A twin plug connects two leads to a 150 V DC laboratory supply, and this is its insulating grip. Measure from the plane where the pins leave it.

- It holds two brass pins, parallel and 19.05 mm apart. They stand out bare by 19 mm.
- Inside the body, each pin has a shank 5 mm in diameter and 12 mm long. A groove 0.5 mm deep and 2 mm wide starts 8 mm from the datum.
- A lead 3.2 mm in diameter is soldered to the end of each shank and leaves straight back.
- Pulling the plug out loads each pin with about 9 N.
- The leads are bent often where they leave the grip.
- The soldered joints must be insulated and out of reach.
- One lead feeds the anode of a gel electrophoresis tank, the other its cathode. Both leads are black, and the user must see which pin is which.

One is needed per set: 5,000 a year.

The leads need a flexible exit and the pins a firm hold. TPU of Shore 50 D does both, injection moulded round the soldered pins and leads in a tool parted through their axes.

Plastic fills the groove in each shank. At 9 N it bears on a ring of π(2.5² - 2²) = 7.1 mm², or 1.3 MPa.

Each pin has its own barrel, 8.5 mm in diameter, which leaves 1.75 mm of cover round the shank, tapering to 0.8 mm at the front face. The barrels run 37 mm back to two hexagonal grips, 13 mm across flats and 20 mm long. A bridge 4.5 mm thick joins the grips and keeps the pitch.

Behind the grips, each lead has a tapered sleeve 17 mm long. Four pairs of slots, each turned a quarter from the last, let it bend in any direction and spread the lead's bend.

The plug fits the supply either way round, and the wrong way drives the samples backwards out of the gel. Without a mark, nothing would tell its two pins apart. So the anode's grip has a raised plus sign, 4 mm across and 0.3 mm high, on its top and bottom flats, where it draws straight out of the tool. The anode's lead must always lie on that side of the tool. As the leads look alike, each plug needs a continuity test from the marked pin to the anode's end of the leads.

The plug doesn't guard its bare pins in flush sockets: half in, they can be touched at 150 V. It is safe only with a supply whose sockets lie at least 19 mm deep in wells that admit the 8.5 mm barrels. The set's instructions must ask for such a supply, and for it to be off whenever the plug goes in or out.

CAD program (CadQuery, mm):

```python
"""Plug body."""

import math

import cadquery as cq

SHANK_D, SHANK_L, KEY_DEPTH, KEY_W, KEY_BACK = 5, 12, 0.5, 2, 2  # the groove keys into the moulding
LEAD_D = 3.2
RELIEF_D = (8.5, 6.2)
RELIEF_PITCH = 2.5
PLUG_PITCH = 19.05
BARREL_D, BARREL_L, CONE_L = 8.5, 37, 6
BLOCK_AF, BLOCK_L, BRIDGE_T = 13, 20, 4.5
MARK_L, MARK_W, MARK_H = 4, 1, 0.3  # raised plus sign on the anode's grip
PLUG_RELIEF_L = 17
PLUG_L = BARREL_L + BLOCK_L + PLUG_RELIEF_L


def relief_slots(first, way):
    """Four pairs of flexing slots about z, each pair turned a quarter from the last; drafted along y."""
    slots = cq.Workplane("XY")
    for k in range(4):
        z = first + way * k * RELIEF_PITCH
        web = (2, 12, 2) if k % 2 == 0 else (12, 2, 2)
        pair = (
            cq.Workplane("YZ", origin=(0, 0, z))
            .polyline([(-5, -0.55), (0, -0.45), (5, -0.55), (5, 0.55), (0, 0.45), (-5, 0.55)])
            .close()
            .extrude(5, both=True)
            .cut(cq.Workplane("XY", origin=(0, 0, z)).box(*web))
        )
        slots = slots.add(pair)
    return slots.combine()


def plug_inserts():
    """Both pins with their leads, as they lie in the plug body."""
    r, key, lead = SHANK_D / 2, KEY_BACK - SHANK_L, LEAD_D / 2
    one = (
        cq.Workplane("XZ")
        .polyline([
            (0, 1), (0, -PLUG_L - 1), (lead, -PLUG_L - 1), (lead, -SHANK_L), (r, -SHANK_L),
            (r, key), (r - KEY_DEPTH, key), (r - KEY_DEPTH, key + KEY_W), (r, key + KEY_W), (r, 1),
        ])
        .close()
        .revolve(360, (0, 0, 0), (0, 1, 0))
    )
    return one.translate((-PLUG_PITCH / 2, 0, 0)).union(one.translate((PLUG_PITCH / 2, 0, 0)))


front, rear, big = -BARREL_L, -BARREL_L - BLOCK_L, BLOCK_AF * 0.6
outline = (
    cq.Workplane("XZ")
    .polyline([
        (0, 0), (0, -PLUG_L), (RELIEF_D[1] / 2, -PLUG_L + 0.1), (RELIEF_D[0] / 2, rear), (big - 2, rear + 0.2), (big, rear + 2),
        (big, front - 2), (big - 2, front - 0.2), (BARREL_D / 2, front), (BARREL_D / 2, -CONE_L), (SHANK_D / 2 + 0.8, -0.1),
    ])
    .close()
    .revolve(360, (0, 0, 0), (0, 1, 0))
)
side = (
    cq.Workplane("XY")
    .polygon(6, BLOCK_AF / math.cos(math.pi / 6))
    .extrude(-PLUG_L)
    .edges("|Z")
    .fillet(2)
    .intersect(outline)
    .cut(relief_slots(rear - 4.5, -1))
)
# The anode's pin is the one at -x; its plus sign stands out of the top and bottom flats
anode = cq.Workplane("XY", origin=(-PLUG_PITCH / 2, 0, (front + rear) / 2))
plug = (
    cq.Workplane("XY", origin=(0, 0, (front + rear) / 2))
    .box(PLUG_PITCH - BARREL_D, BRIDGE_T, BLOCK_L - 2)
    .union(side.translate((-PLUG_PITCH / 2, 0, 0)))
    .union(side.translate((PLUG_PITCH / 2, 0, 0)))
    .union(anode.box(MARK_L, BLOCK_AF + 2 * MARK_H, MARK_W))
    .union(anode.box(MARK_W, BLOCK_AF + 2 * MARK_H, MARK_L))
    .cut(plug_inserts())
)

result = plug
```
